- Anchors the thin aluminium covers at the ends of a boiler's steam drum, through the insulation.
- Datum: the drum's axis. The drum's steel is 1,740 mm across, and the covers' inner face 1,980 mm.
- It stands on a straight steel rim 50 mm wide. Two share each drum end, one in front and one behind.
- The covers are 1.8 mm thick together and are held by one M6 × 16 screw per place.
- Load: storm suction of 1.5 kPa on 2.86 m² of domed cover pulls along the drum with 4.3 kN, or 2.15 kN at each place.
- The drum is at 262 °C, and the covers should stay below 60 °C.
- 48 a year.

The storm load acts at the tip, 120 mm above the drum, so the foot is bent. A 25 mm bar has a section modulus of 1,534 mm³, which gives 2,150 × 120 / 1,534 = 168 MPa. Mild steel yields at 235 MPa when cold, but at only about 140 MPa at 262 °C, so a foot of it would be overloaded by 20% and give in a full storm. The bar is therefore S355, which yields at about 200 MPa at that heat, so the foot holds at 84% of its yield; this is to be tested. A 20 mm bar would see 330 MPa and bend over.

A thicker bar would be stronger, but would lead more heat to the cover: 50 × 0.000491 × 200 / 0.12 = 41 W already. The warm spot round it is to be measured.

It is turned from S355 bar, which welds readily to the drum. The length is 119.9 mm, so its end lies just under the covers and they bear on it when the screw is tightened.

The M6 thread is 18 mm deep in a 22 mm core hole. A 16 mm screw enters 14.2 mm, so it clamps before it bottoms. The outer edge has a 3 mm chamfer.

The model, in CadQuery:

```python
"""Steam jacket stud.

Its foot lies at z = 0, on the drum's steel, 870 mm from the drum's axis; Z points away from that axis.
"""

import cadquery as cq

STEAM_Z = 9400
STEAM = {
    "z": STEAM_Z,
    "inner": 800,
    "outer": 870,
    "lagged": 990,
    "overhang": 1150,
    "seam": 45,
}
WELD_GAP = 0.1
STUD_THREAD = 6
JACKET_STUD = 25  # S355 bar; mild steel would yield at the hot foot
STUD_CHAMFER = 3
STUD_HOLE = (18, 22)


def stud_length(drum):
    return drum["lagged"] - drum["outer"] - WELD_GAP


drum = STEAM

result = (
    cq.Workplane("XY")
    .circle(JACKET_STUD / 2)
    .extrude(stud_length(drum))
    .faces(">Z")
    .edges()
    .chamfer(STUD_CHAMFER)
    .faces(">Z")
    .workplane()
    .hole(STUD_THREAD, STUD_HOLE[0])  # M6
    .faces(">Z")
    .workplane()
    .hole(STUD_THREAD - 1, STUD_HOLE[1])
)
```
